Background: the fixed half of a drone's outrunner motor. It holds the winding and both bearings; the bell turns round it. Heights are from the mounting face, in mm.

- Mounting: four M4 screws from below at (±24, ±24). A ring 27.8 across and 1.5 high enters the central bore.
- Phase leads come up through a 12 hole at (30.5, 0).
- Two bearings, 12 x 28 x 8, at heights 9 to 17 and 27 to 35. The lower goes in from below. A wave washer, 1.4 high when fitted, loads the upper from beneath.
- Winding: bore 38, core from 15 to 31, coils down to 11.5.
- The bell is 104 across and its lower edge is at 12.
- Lift 185 N upward, torque up to 11 N m.
- Cooling air must enter from below; mist and rinsing.
- Make 12,000 a year.

Both bearings and the winding must share one axis, so a single central tower carries all three. The base is die-cast in A380; only the tower and its seats are turned.

The lower seat is 27.98 mm, a press fit. Lift and the wave washer's 40 N push that bearing up against a shoulder. Inside the ring's 0.3 mm chamfer it bears on 99 mm², and 225 N on that is 2.3 MPa. The upper seat is 28.02 mm, so its bearing can slide on the wave washer.

The winding is bonded on the tower and rests on a step at 15 mm. The bond covers 1,910 mm², and 11 N m loads it by 0.3 MPa.

Round the tower is a 3 mm dish, 102 mm across, whose rim ends 1 mm below the bell. Its sloping part lies outside the 84 mm foot and has 24 air windows. Their sides lean by 3° so that the two halves of the die can close on each other there. Four bosses take the M4 threads and end below the coils.

Each window runs inward past the slope to 40 mm from the axis, where it cuts the floor, so the dish drains. Windows in the slope alone would open 3 mm above the floor, and rinsing water would stand up to 3 mm deep round the phase leads, or leak down past them.

The model, in FreeCAD:

```python
"""Motor base."""

import math
import FreeCAD as App
import Part
from FreeCAD import Vector

MOTOR_SCREWS = [(x, y) for x in (-24, 24) for y in (-24, 24)]  # M4, from below
PHASE_HOLE_X = 30.5
PHASE_HOLE = 12
BASE_D = 102
BASE_FOOT_D = 84
BASE_RIM = (9, 11)
BASE_WALL = 3
BASE_VENTS = 24
TOWER_D, TOWER_FOOT_D, TOWER_TOP, TOWER_BORE = 38, 41, 35, 25
BEARING_D = 28
BEARING_WIDTH = 8
BEARING_Z = (9, 27)
BEARING_SEAT, BEARING_SLIDE, WAVE_HEIGHT = 27.98, 28.02, 1.4  # the lower one is pressed in and takes the thrust; the upper one slides, on a wave washer of 40 N
STATOR_Z = (15, 31)
BOND = 0.06
SHUT_OFF = 3  # the lean of a window's sides, along which one half of a mould closes on the other
LEAD_IN = 0.5

ORIGIN, Z_AXIS = Vector(0, 0, 0), Vector(0, 0, 1)


def tan(a):
    return math.tan(math.radians(a))


def rod(d, z0, z1, draft, at=(0, 0)):
    """A round solid along z, d across at z0, that narrows by its draft toward z1."""
    length = abs(z1 - z0)
    return Part.makeCone(d / 2, d / 2 - length * tan(draft), length, Vector(*at, z0), Vector(0, 0, z1 - z0))


def turned(points):
    """The section (radius, z), revolved about z."""
    corners = [Vector(r, 0, z) for r, z in points]
    return Part.Face(Part.makePolygon(corners + corners[:1])).revolve(ORIGIN, Z_AXIS, 360)


def vent_windows(count, radius, size, z0, z1):
    x, y = size[0] / 2, size[1] / 2
    lean = (z1 - z0) * tan(SHUT_OFF)
    # a wedge narrows along y, so it is stood up along z
    window = Part.makeWedge(-x, z0, -y, -y + lean, -x + lean, x, z1, y, y - lean, x - lean)
    window.rotate(ORIGIN, Vector(1, 0, 0), 90)
    window = window.makeFillet(1.1, [e for e in window.Edges if e.BoundBox.ZLength > 1])
    window.translate(Vector(radius, 0, 0))
    return [window.rotated(ORIGIN, Z_AXIS, i * 360 / count) for i in range(count)]


def base_vents():
    """Their inner ends cut the dish's floor, so that it drains."""
    return vent_windows(BASE_VENTS, 43.8, (7.6, 7.2), -1, BASE_RIM[1] + 1)


def base_dish(inset):
    rim, foot = BASE_D / 2, BASE_FOOT_D / 2
    return [(0, inset), (foot - inset * 0.4, inset), (rim - inset, BASE_RIM[0] + inset * 0.4), (rim - inset + 0.1, BASE_RIM[1]), (0, BASE_RIM[1])]


TURN_STOCK, WAVE_Z = 0.5, BEARING_Z[1] - WAVE_HEIGHT


def base_casting():
    dish = turned(base_dish(0)).cut(turned(base_dish(BASE_WALL)))
    pegs = [
        rod(TOWER_FOOT_D + 1, BASE_WALL - 1, STATOR_Z[0] + TURN_STOCK, 1.5),
        rod(TOWER_D + 2 * TURN_STOCK + 0.8, STATOR_Z[0], TOWER_TOP + TURN_STOCK, 1),
    ]
    pegs += [rod(9, BASE_WALL - 1, BASE_RIM[1] - 1, 2, at) for at in MOTOR_SCREWS]
    cores = [
        rod(BEARING_D - 1, 0, BEARING_Z[0] + BEARING_WIDTH - TURN_STOCK, 1.5),
        rod(BEARING_D - 1, TOWER_TOP + TURN_STOCK, WAVE_Z + TURN_STOCK, 2),
        rod(TOWER_BORE - 1, BEARING_Z[0], WAVE_Z + 1, 1.5),
        rod(PHASE_HOLE + 0.4, 0, BASE_WALL, 3, (PHASE_HOLE_X, 0)),
    ]
    casting = dish.multiFuse(pegs).removeSplitter()
    for core in cores + base_vents():
        casting = casting.cut(core)
    return casting


BASE_THREADS = [Part.makeCylinder(4 / 2, BASE_RIM[1] + 1, Vector(x, y, -1)) for x, y in MOTOR_SCREWS]

seat, slide, land, tower = BEARING_SEAT / 2, BEARING_SLIDE / 2, TOWER_BORE / 2, (TOWER_D - BOND) / 2
base = base_casting()
base = base.cut(turned([
    (0, 0), (seat + LEAD_IN, 0), (seat, LEAD_IN), (seat, BEARING_Z[0] + BEARING_WIDTH), (land, BEARING_Z[0] + BEARING_WIDTH), (land, WAVE_Z), (slide, WAVE_Z),
    (slide, TOWER_TOP - LEAD_IN), (slide + LEAD_IN, TOWER_TOP), (tower - LEAD_IN, TOWER_TOP), (tower, TOWER_TOP - LEAD_IN), (tower, STATOR_Z[0]), (22, STATOR_Z[0]),
    (22, TOWER_TOP + 2), (0, TOWER_TOP + 2)]))
for thread in BASE_THREADS:
    base = base.cut(thread)

result = base.removeSplitter()
Part.show(result)
```
